- One pin design serves two places in a caulking gun's trigger: as the trigger's pivot, and as the cross bar that pushes the feed plate.
- The trigger is a cast aluminium fork, 18 mm wide, with 6 mm bores and cheeks about 9.3 mm apart.
- Between the cheeks, the pivot passes through an 8 mm wide hub; the cross bar pushes a hardened steel plate 7 mm wide.
- Worst load: 1,650 N in the middle, at the pivot.
- The plate rocks and rubs on the pin through 50,000 squeezes, outdoors.
- Goes in from one side and must not work out.
- 200,000 a year.

The pin needs a hard skin for the rubbing plate and a tough core for bending. I use 16MnCr5, cold headed, case hardened, ground and blackened.

The shank is 5.9 mm, so it turns freely in the 6 mm bores. Taking the supports at the middle of the cheeks, the bending moment is 825 × (6.8 − 2) = 3,960 N·mm. Over a section modulus of 20.2 mm³ that is about 200 MPa, low for this steel.

A 9 × 2 mm head stops one end. At the other, a 5 mm groove takes a standard E-clip. It starts 18.5 mm from the head, which leaves 0.5 mm of end play on the 18 mm fork. The groove lies outside the cheeks, so the bending load doesn't reach it. The tip is rounded to find the bores.

CAD program (FreeCAD, mm):

```python
"""Pin."""

import FreeCAD as App
import Part
from FreeCAD import Vector

TRIGGER_W = 18
PIN_HOLE = 6
PIN_D, PIN_END = PIN_HOLE - 0.1, 2
PIN_HEAD, PIN_HEAD_H = 9, 2
CLIP_GROOVE = 5
CLIP_T = 0.7
GROOVE_Z = (TRIGGER_W + 0.5, TRIGGER_W + 0.55 + CLIP_T)
PIN_L = GROOVE_Z[1] + PIN_END

head = Part.makeCylinder(PIN_HEAD / 2, PIN_HEAD_H, Vector(0, 0, -PIN_HEAD_H))
shaft = Part.makeCylinder(PIN_D / 2, PIN_L)

groove_h = GROOVE_Z[1] - GROOVE_Z[0]
groove_pos = Vector(0, 0, GROOVE_Z[0])
groove = Part.makeCylinder(PIN_HEAD / 2, groove_h, groove_pos).cut(
    Part.makeCylinder(CLIP_GROOVE / 2, groove_h, groove_pos)
)

pin = head.fuse(shaft).cut(groove).removeSplitter().Solids[0]

bottom_edges = [e for e in pin.Edges if e.BoundBox.ZMax < -PIN_HEAD_H + 0.01]
pin = pin.makeFillet(1, bottom_edges)
top_edges = [e for e in pin.Edges if e.BoundBox.ZMin > PIN_L - 0.01]
pin = pin.makeFillet(0.5, top_edges)

result = pin
Part.show(result)
```
